A hardened steel pinion in a servo gear train turns on a fixed, hardened pin of 2.005 mm, and needs a bearing between them. The pinion's bore is 3.0 mm and runs through its whole length of 7.35 mm. A loose steel shim, 3.2 mm across, lies 0.12 mm beyond the pinion's lower end and carries its weight and thrust. The shim rests on the end of a faster pinion, which turns on the same pin at up to about 2600 rpm. A fixed brass flange lies 0.1 mm beyond the upper end. At stall the gears push the pinion sideways with about 280 N. It turns at up to about 160 rpm, back and forth, in grease. Free play matters, since it appears at the servo's arm. The yearly need is 10,000.

The load is high and the speed low: 280 N on 2 x 7.3 mm is 19 MPa, at about 17 mm/s. Greased phosphor bronze handles that well against a hardened pin.

The sleeve is turned from bar, with outside and bore cut in one holding so that the pinion runs true. It is 3.02 mm outside, a 0.02 mm press in the pinion. The bore is 2.02 mm, which leaves 0.015 mm on the pin. Pressing closes it by about that much, so it is reamed through once more in place.

I make it 7.3 mm long, just short of the pinion, and set it 0.1 mm proud at the lower end. The bronze then stands on the shim, and the hardened pinion never rubs there. At the upper end it stays 0.15 mm below the pinion's face. A 0.2 mm chamfer outside starts the press, and one of 0.15 mm in the lower end of the bore leads in the pin.

The part in CadQuery (millimetres):

```python
"""Pinion sleeve."""

import cadquery as cq

sleeve_bore = 2.02
third_pinion_bore = 3.0
bore_lead = 0.15
sleeve_grip = 0.02
sleeve_length = 7.3


def make_pinion_sleeve():
    return (
        cq.Workplane("XY")
        .circle((third_pinion_bore + sleeve_grip) / 2)
        .extrude(sleeve_length)
        .faces(">Z")
        .edges()
        .chamfer(0.2)
        .faces(">Z")
        .workplane()
        .hole(sleeve_bore)
        .faces("<Z")
        .edges(cq.selectors.RadiusNthSelector(0))
        .chamfer(bore_lead)
    )


result = make_pinion_sleeve()
```
